Each of 2,000 gear reducers a year needs a plate that shows its type, ratio and oil for as long as it runs. It goes on a flat, painted patch of the cast housing, about 50 mm wide and 26 high, between grooves, an oil filler and the housing's top edge. The plate carries no load, but it gets warm, oily and dusty, and people wipe it with rags.

The patch sets the size, 36 x 22 mm. A plate 26 mm high is too high for it: set 1.5 mm clear of the groove below, it stands more than 1 mm over the housing's top edge, where a rag catches. At 22 mm, and glued with its lower edge 2 mm above that groove, it has 2 mm above and below, so the plate lies flat and clear of the grooves. It carries nothing, so thin sheet is enough, and I take 0.61 mm aluminium 5052-H32 as it comes from stock.

Laser cutting needs no tool for so small an outline. The corners have a 2 mm radius, so a rag doesn't catch on them and lift the plate. Tumbling takes off the burr, and bare aluminium stands the oil. A blank plate would tell nobody which oil to fill, so type, ratio and oil are laser-engraved after tumbling, about 0.1 mm deep, so that rags don't wipe them away. They read WORM GEAR 130, 25:1 and PG ISO VG 320, in three lines of plain capitals 2.5 mm high; the longest line takes about 29 of the 36 mm. The program draws the sheet and leaves the letters to the laser. There are no holes: the plate is glued, which spares drilling into a wall with oil behind it.

CAD program (OpenSCAD, mm):

```openscad
// Nameplate. Its text is laser-engraved after tumbling, 0.1 deep, and not modelled:
// WORM GEAR 130 / 25:1 / PG ISO VG 320, capitals 2.5 high.

$fn = 96;

PLATE_SIZE = [36, 22];  // 2 clear of the groove below and the housing's edge above
PLATE_CORNER = 2;
PLATE_T = 0.61;

module rectangle_rounded(size, r) {
    offset(r = r)
        square([size.x - 2 * r, size.y - 2 * r], center = true);
}

linear_extrude(height = PLATE_T)
    rectangle_rounded(PLATE_SIZE, PLATE_CORNER);
```
